Design the ring that surrounds one propeller of an indoor quadcopter and carries its motor. Heights count from the top of the 1 mm plate on which it rests, radii from the rotor's axis. The propeller is 31 mm across, and its blades turn 3.8 to 7.1 mm up.

The motor stands on a face 8.3 mm below the datum, held from below by three M1.4 screws on a 6.6 mm circle, at 0°, 120° and 240°. Its shaft end and clip need a 3 mm clear hole, its bell is 10.2 mm across, and its leads leave at 60° to one side or the other. M1 screws come up through the plate at radius 15.3 mm, at 0° and ±58.5°, and want 2 mm of thread. The floor is 9.8 mm down, and the motor screws' heads are 0.5 mm high. Lift is 0.2 N; a wall knock is 10 N from the side. We need 1,200 a year, with no tooling money left.

With no money for a mould, the duct is turned from acetal bar, then drilled and milled. Acetal cuts cleanly at thin walls and holds thread-forming screws.

The bore is 31.8 mm, 0.4 mm clear of the blade tips, and the ring's 7.5 mm height covers the blades. Its wall is only 0.5 mm to save weight; a lip of 35.8 mm diameter stiffens the top edge, and a rounded mouth leads the air in. I expect the ring to touch the blades at about 5 N, below the 10 N knock, so this needs testing.

A cone joins the ring to the motor seat. Windows milled through it leave three spokes, 2 mm wide, in line with the motor's screws, so the leads pass between them. The seat is 1 mm thick and ends 0.5 mm above the floor, just enough for the screw heads. The lugs are 2 mm thick, the full thread depth, with 0.8 mm pilot holes.

The model, in build123d:

```python
"""Duct."""

import math
from build123d import *

frame_pilot_d = 0.8
machine_clear_d = 1.5
bore_r, duct_wall, ring_h = 15.9, 0.5, 7.5
lip_r, lip_t, mouth_r, mouth_h, mouth_fillet, lip_fillet = 17.9, 0.5, 17.2, 2.2, 2.6, 1.5
ledge_h, window_r = 2, 15.7  # the lugs take two diameters of thread
seat_drop, seat_t, seat_r = 9.3, 1, 4.5
cone_top_r, cone_foot_r = 12.7, 6  # upper face of the spokes
under_top_r, under_foot_r = 12.7, 6.6  # their lower face
spokes, spoke_w, spoke_fillet = 3, 2, 2
lug_circle_r, lug_angle, lug_r, lug_fillet = 15.3, 58.5, 1.3, 1.3
motor_circle_d, seat_hole_d = 6.6, 3.2  # three M1.4 on 6.6, the whoop motor pattern
LOW = (Align.CENTER, Align.CENTER, Align.MIN)


def polar(r, angle):
    return r * math.cos(math.radians(angle)), r * math.sin(math.radians(angle))


lug_places = [polar(lug_circle_r, a) for a in (0, lug_angle, -lug_angle)]


def corners_of(sketch, hollow):
    """The sharp corners of the sketch at hand: the hollow ones, or those that stand out."""
    found = []
    for face in sketch.faces():
        ends = [(edge @ t, (edge % t) * (1 - 2 * t)) for edge in face.edges() for t in (0, 1)]
        for vertex in face.vertices():
            between = sum((way for at, way in ends if (at - Vector(vertex)).length < 1e-4), Vector())
            if between.length > 0.3 and face.is_inside(Vector(vertex) + between * 0.02) != hollow:
                found.append(vertex)
    return found


def duct_windows():
    with BuildSketch() as windows:
        Circle(window_r)
        Circle(seat_r, mode=Mode.SUBTRACT)
        with PolarLocations(0, spokes):
            Rectangle(lip_r, spoke_w, align=(Align.MIN, Align.CENTER), mode=Mode.SUBTRACT)
        fillet(windows.vertices().filter_by(lambda v: abs(v.Y) > 0.1), spoke_fillet)
        with Locations(*lug_places[1:]):
            Circle(lug_r, mode=Mode.SUBTRACT)
        fillet(corners_of(windows, False), lug_fillet)
    return windows.sketch


def duct_profile():
    wall_r, floor = bore_r + duct_wall, seat_t - seat_drop
    with BuildSketch(Plane.XZ) as profile:
        with BuildLine():
            under = Polyline((0, floor), (0, -seat_drop), (under_foot_r, -seat_drop), (under_top_r, 0), (wall_r, 0), (wall_r, ring_h - lip_t - lip_fillet))
            flare = RadiusArc(under @ 1, (lip_r, ring_h - lip_t), lip_fillet)
            lip = Polyline(flare @ 1, (lip_r, ring_h), (mouth_r, ring_h))
            mouth = RadiusArc(lip @ 1, (bore_r, ring_h - mouth_h), -mouth_fillet)
            Polyline(mouth @ 1, (bore_r, ledge_h), (cone_top_r, ledge_h), (cone_foot_r, floor), (0, floor))
        make_face()
    return profile.sketch


profile, windows = duct_profile(), duct_windows()
with BuildPart() as duct:
    revolve(profile, Axis.Z)
    extrude(windows, seat_drop, both=True, mode=Mode.SUBTRACT)
    with Locations((0, 0, seat_t - seat_drop)):
        Hole(seat_hole_d / 2, seat_t)
        with PolarLocations(motor_circle_d / 2, spokes):
            Hole(machine_clear_d / 2, seat_t)
    with Locations(*lug_places):
        Cylinder(frame_pilot_d / 2, ledge_h, align=LOW, mode=Mode.SUBTRACT)

result = duct.part
```
